A hook under a drone's battery floor holds the parachute's lid shut. Please design what carries the hook's servo and the spring that throws the lid open.

Origin on the hook's axis, which runs along x; y is aft and z up. The floor's underside is at z = 12, and M3 countersunk screws come down through it at x = -39 and 21, y = 0. The servo's case is 22.8 mm long and 12.2 wide. Its ears bear on a plane at x = -15.8, with screw holes at y = -19.2 and 8.6 for 2.2 mm tapping screws; the ears lie on the hook's side of it.

The spring stands upright at x = 0, y = 27: 16 mm outside, 1 mm wire, 9 N. Its upper end must stay put when the lid leaves. Fittings on the lid come up to z = -8.

The hook pulls down with about 30 N, and the servo gives 0.35 N m at most. Parachute lines pass nearby, so avoid snags. 200 a year.

Hook and spring work against each other through the lid, so I want both on one piece, where their positions can't drift apart. A 5 mm plate lies flat against the floor and reaches aft to the spring.

Two posts hang from it to z = -6, one at each end of the servo, 8 mm deep, with pilot holes for the ears' screws. The hook pulls 20 mm beside the posts' middle, so 30 N bends them with 0.6 N m, or about 5 MPa, and the servo's torque adds only 0.35 / 0.0278 = 13 N at each ear.

The spring's upper coil fits over a round spigot, 13.8 mm in diameter and standing 4 mm out of the plate, and is glued there, so it stays when the lid goes. The floor's screws run into M3 inserts in two 9 mm bosses. The inserts sit at the floor's side, and their knurls carry the pull. The plate's corners are rounded for the lines' sake.

It prints in ASA on the face that lies against the floor, with posts, spigot and bosses growing upward without supports.

The model, in build123d:

```python
"""Latch bracket. About the latch's axis. It is screwed under the battery floor, and carries the servo and the lid's spring."""

from build123d import *

HIGH = (Align.CENTER, Align.CENTER, Align.MAX)
BOND = 0.1  # glue line
PLY = 3
LATCH_SERVO = dict(length=22.8, width=12.2, ears=32.3, pitch=27.8, hole=2.4, up=6.8, down=15.9, axis=6.1, collar=(11.6, 4), spline=(4.8, 3, 21), screw=2)
ARM_CROWN = 1.2
POST_T = 8
FLOOR_Z = -7.5
FLOOR_UNDER = FLOOR_Z - PLY / 2
LATCH_Z = -21
HOOK_T = 5
BRACKET_T, BRACKET_BOSS, BRACKET_FROM, BRACKET_TO, BRACKET_EAR = 5, 4, -32, 28, 7
HOOK_POCKET = 1.7
SPRING_Y = 27
SPRING_D = 16
SPRING_WIRE = 1
BRACKET_SCREWS = [(BRACKET_FROM - BRACKET_EAR, 0), (BRACKET_TO - BRACKET_EAR, 0)]
SPLINE_X = HOOK_POCKET - HOOK_T / 2 - ARM_CROWN  # the end of the latch servo's spline
LATCH_EARS_X = SPLINE_X - (LATCH_SERVO["up"] + LATCH_SERVO["collar"][1] + LATCH_SERVO["spline"][1])


def ear_holes(servo):
    """Along the case, from the output."""
    return [servo["axis"] - servo["length"] / 2 + way * servo["pitch"] / 2 for way in (-1, 1)]


holes, ceiling = ear_holes(LATCH_SERVO), FLOOR_UNDER - LATCH_Z
middle, width = sum(holes) / 2, LATCH_SERVO["ears"] + 4
with BuildPart() as bracket:
    with BuildSketch(Plane.YZ.offset(LATCH_EARS_X)):
        with Locations((middle, ceiling)):
            Rectangle(width, ceiling + 6, align=(Align.CENTER, Align.MAX))
            Rectangle(LATCH_SERVO["length"] + 0.5, 2 * ceiling, align=(Align.CENTER, Align.MAX), mode=Mode.SUBTRACT)
        with Locations(*[(y, 0) for y in holes]):
            Circle(0.85, mode=Mode.SUBTRACT)
    extrude(amount=-POST_T)
    with BuildSketch(Plane.XY.offset(ceiling)):
        with Locations((BRACKET_FROM, middle)):
            RectangleRounded(BRACKET_TO - BRACKET_FROM, width, 4, align=(Align.MIN, Align.CENTER))
        with Locations((BRACKET_FROM, 0)):
            SlotCenterToCenter(2 * BRACKET_EAR, 2 * BRACKET_EAR)
        SlotCenterPoint((0, SPRING_Y / 2), (0, SPRING_Y), SPRING_D + 3)
    extrude(amount=-BRACKET_T)
    with Locations((0, SPRING_Y, ceiling)):  # the spring's spigot
        Cylinder(SPRING_D / 2 - SPRING_WIRE - BOND, BRACKET_T + BRACKET_BOSS, align=HIGH)
    with Locations(*[(x, y, ceiling) for x, y in BRACKET_SCREWS]):
        Cylinder(4.5, BRACKET_T + BRACKET_BOSS, align=HIGH)
        Cylinder(2, 5, align=HIGH, mode=Mode.SUBTRACT)  # M3 heat-set inserts
        Cylinder(1.7, BRACKET_T + BRACKET_BOSS, align=HIGH, mode=Mode.SUBTRACT)

result = bracket.part
```
